At the front of a deburring spindle, a floating tool shaft leaves a driven sleeve. Design the ring that closes the sleeve there and clamps the parts behind it. Measure rearward from the nose's front end.

- Sleeve: end face at 6.5 mm, M24 × 0.75 thread to 11.5 mm, 23 mm bore from 12.8 mm.
- Clamp a 22.9 mm seat whose front face is at 29.5 mm.
- Shaft: 18.96 mm across, sliding 10 mm each way without touching; fully out, its full diameter ends at 2.3 mm.
- A 20.8 mm spring washer rests at 12.5 mm and moves 10 mm rearward under up to 9.7 N.
- A scraper, 19 × 22 × 1.2 mm, must ride on the shaft without gripping it.
- Stationary nose bore: 25.2 mm over the first 6 mm.
- Chips and dust; 10,000 rpm.
- Removable from the front for service, once the nose is unscrewed.
- 300 a year.

One turned ring does four jobs: clamp, spring stop, scraper housing and part of the chip barrier. Its pilot is under 1 mm thick, 22.96 mm outside and 21 mm inside, so it is made of 42CrMo4.

The ring is 29.5 mm long, so its rear end reaches the seat. The 24.5 mm head is 6 mm long and stays 0.5 mm clear of the sleeve's end, so the thread's force goes into the seat alone. The head turns in the nose with 0.35 mm all round, a gap that nothing rubs in.

The bore is 19.3 mm for the shaft and opens to 21 mm at 12.5 mm. That step is the washer's rest. The scraper's groove runs from 0.8 to 2.1 mm, so the shaft still fills the scraper at full extension. At 22.2 mm it lets the scraper float.

Four shallow 2.5 mm holes round the head take a pin spanner. The nose covers them, so it comes off first.

CAD program (CadQuery, mm):

```python
"""Mouth ring."""

import cadquery as cq

HOLDER_D, HOLDER_L, NUT_FACE_L, BURR_OUT = 46, 116, 150.5, 37.5
REAR_FACE_Z = NUT_FACE_L + BURR_OUT
NOSE_Z = REAR_FACE_Z - HOLDER_L
PILOT = 0.04
EASY = 0.1
EDGE = 0.3
LEAD_IN = 0.5
RELIEF_W = 1.3  # width of the thread's relief
RELIEF_UNDER = 1.1
DRILL_POINT = 0.3  # height of a 118 degree point, in diameters
MOUTH_D = 24.5
MOUTH_L = 6
LAND_D = 19
LAND_IN = 12.5
LAND_GAP = 0.3
SPRING_L = 17
SPRING_SEAT_L = 1
WASHER_FLOOR = 1
WASHER_PLAY = 0.2
WASHER_EDGE = 0.2
WASHER_L = WASHER_FLOOR + SPRING_SEAT_L
FRONT_CHAMBER_D = 21
MOUTH_PILOT_D = 23
MOUTH_THREAD_D = 24
FRONT_WASHER_Z = NOSE_Z + LAND_IN
FRONT_SPRING_Z = FRONT_WASHER_Z + WASHER_FLOOR
SPLINE_NUT_Z = FRONT_SPRING_Z + SPRING_L + WASHER_FLOOR
MOUTH_RING_L = SPLINE_NUT_Z - WASHER_L - NOSE_Z
WIPER_D, WIPER_L, HOOK_HOLE_D, HOOK_HOLES, MOUTH_HOLE_L, MOUTH_HOLE_AT = 22, 1.2, 2.5, 4, 1, 4
WIPER_GROOVE_D, WIPER_GROOVE_Z = WIPER_D + WASHER_PLAY, 0.8  # the PTFE wiper floats in it, and doesn't grip the land
MOUTH_RELIEF_D = MOUTH_THREAD_D - RELIEF_UNDER
MOUTH_THREAD_END = LAND_IN - LEAD_IN

mouth_r = MOUTH_D / 2
thread_r = MOUTH_THREAD_D / 2
pilot_r = (MOUTH_PILOT_D - PILOT) / 2
land_r = (LAND_D + LAND_GAP) / 2
chamber_r = FRONT_CHAMBER_D / 2

# Half of the turned section, with its corners broken
MOUTH_OUTSIDE = [
    (mouth_r - EDGE, 0), (mouth_r, EDGE), (mouth_r, MOUTH_L),
    (thread_r, MOUTH_L), (thread_r, MOUTH_THREAD_END - LEAD_IN),
    (pilot_r, MOUTH_THREAD_END), (pilot_r, MOUTH_RING_L - WASHER_EDGE), (pilot_r - WASHER_EDGE, MOUTH_RING_L)]
MOUTH_BORE = [
    (land_r + WASHER_EDGE, 0), (land_r, WASHER_EDGE), (land_r, LAND_IN),
    (chamber_r, LAND_IN), (chamber_r, MOUTH_RING_L - WASHER_EDGE), (chamber_r + WASHER_EDGE, MOUTH_RING_L)]

ring = (
    cq.Workplane("XZ")
    .polyline(MOUTH_OUTSIDE + MOUTH_BORE[::-1])
    .close()
    .revolve(360, (0, 0), (0, 1))
)

relief = (
    cq.Workplane("XY", origin=(0, 0, MOUTH_L))
    .circle(HOLDER_D)
    .circle(MOUTH_RELIEF_D / 2)
    .extrude(RELIEF_W)
)
wiper_groove = (
    cq.Workplane("XY", origin=(0, 0, WIPER_GROOVE_Z))
    .circle(WIPER_GROOVE_D / 2)
    .extrude(WIPER_L + EASY)
)
ring = ring.cut(relief).cut(wiper_groove)

# A drilled hole with the drill's point, for a pin spanner
hole_floor = mouth_r - MOUTH_HOLE_L
hook_hole = (
    cq.Workplane("XY", origin=(0, 0, MOUTH_HOLE_AT))
    .polyline([
        (hole_floor - DRILL_POINT * HOOK_HOLE_D, 0),
        (mouth_r + 1, 0),
        (mouth_r + 1, HOOK_HOLE_D / 2),
        (hole_floor, HOOK_HOLE_D / 2),
    ])
    .close()
    .revolve(360, (0, 0), (1, 0))
)
for k in range(HOOK_HOLES):
    ring = ring.cut(hook_hole.rotate((0, 0, 0), (0, 0, 1), k * 360 / HOOK_HOLES))

result = ring
```
